Plastic skirts hide the wheels of a floor-cleaning robot. Near its rear end, each skirt needs one hidden support from the steel base plate above.

Measure down from the plate's underside, and inboard from the face of the skirt's mounting block.
- Base plate: an M5 thread, 38 mm inboard.
- Block: 36 × 36 mm, centred 49 mm down, with an M5 thread in its middle.
- Above the block the skirt leans inwards: its inner face is 8 mm outboard at 15 mm down, and 10 mm inboard at the plate.
- A drive wheel turns more than 25 mm inboard and 45 mm down.
- A foot may push the block with 200 N, inwards or outwards.
- Splash water and detergent.
- 1,200 pieces a year.

The job is an angle between a horizontal and an upright face, but the skirt leans into its corner. A single square bend would run about 2 mm into the skirt. Two bends of 45 degrees with 16 mm between them cut the corner off by 22 mm and clear it.

The bracket is 36 mm wide and ends level with the block's lower edge, so the block is backed all over. Both holes are 5.5 mm, which gives the skirt a little room to be aligned.

A 200 N push, 49 mm below the plate, makes 9.8 N m. At the upper screw hole, the weakest section, 5 mm sheet carries 77 MPa, well under the yield of 5052-H32. This alloy also bends at a 6 mm inside radius without cracking, and anodising is enough against the splashes.

The model, in OpenSCAD:

```openscad
// Skirt bracket. Y points up from the base plate's underside, and Z outboard from the block's face.

$fn = 96;
eps = 0.01;

CLEAR_5 = 5.5;  // clearance hole
FLOOR = 215;
SKIRT_BLOCK = [36, 36, 8];  // an ABS block with an insert, solvent-welded inside the skirt
BLOCK_Z = 158;  // its height above the ground
BASE_T = 8;
PLATE_T = 5;
BASE_LOW = FLOOR - BASE_T;

BRACKET_W = 36;
SKIRT_SCREW = 38;

BEND_R = 6;  // inside radius
OUTER_R = BEND_R + PLATE_T;
SLANT = 16;
ARM = 36;
knee = OUTER_R + SLANT * sin(45);
drop = BASE_LOW - BLOCK_Z + SKIRT_BLOCK[1] / 2;

function arc(centre, r, from, to, steps = $fn / 8) =
    [for (i = [0:steps])
        let (a = from + (to - from) * i / steps)
        centre + r * [cos(a), sin(a)]];

// One face of the sheet seen edge on, from the low end to the end of the arm.
function face(r) = concat(
    [[r - OUTER_R, -drop]],
    arc([-OUTER_R, -knee], r, 0, 45),
    arc([-knee, -OUTER_R], r, 45, 90),
    [[-knee - ARM, r - OUTER_R]]
);

function reverse(points) = [for (i = [len(points) - 1:-1:0]) points[i]];

// Under the base, down past the skirt's brow, and on to the lowest block.
module bracket_sheet() {
    rotate([0, -90, 0])
        linear_extrude(BRACKET_W, center = true)
            polygon(concat(face(OUTER_R), reverse(face(BEND_R))));
}

difference() {
    bracket_sheet();

    translate([0, 1, -SKIRT_SCREW])
        rotate([90, 0, 0])
            cylinder(d = CLEAR_5, h = PLATE_T + 2);

    translate([0, BLOCK_Z - BASE_LOW, -PLATE_T - eps])
        cylinder(d = CLEAR_5, h = PLATE_T + 2 * eps);
}
```
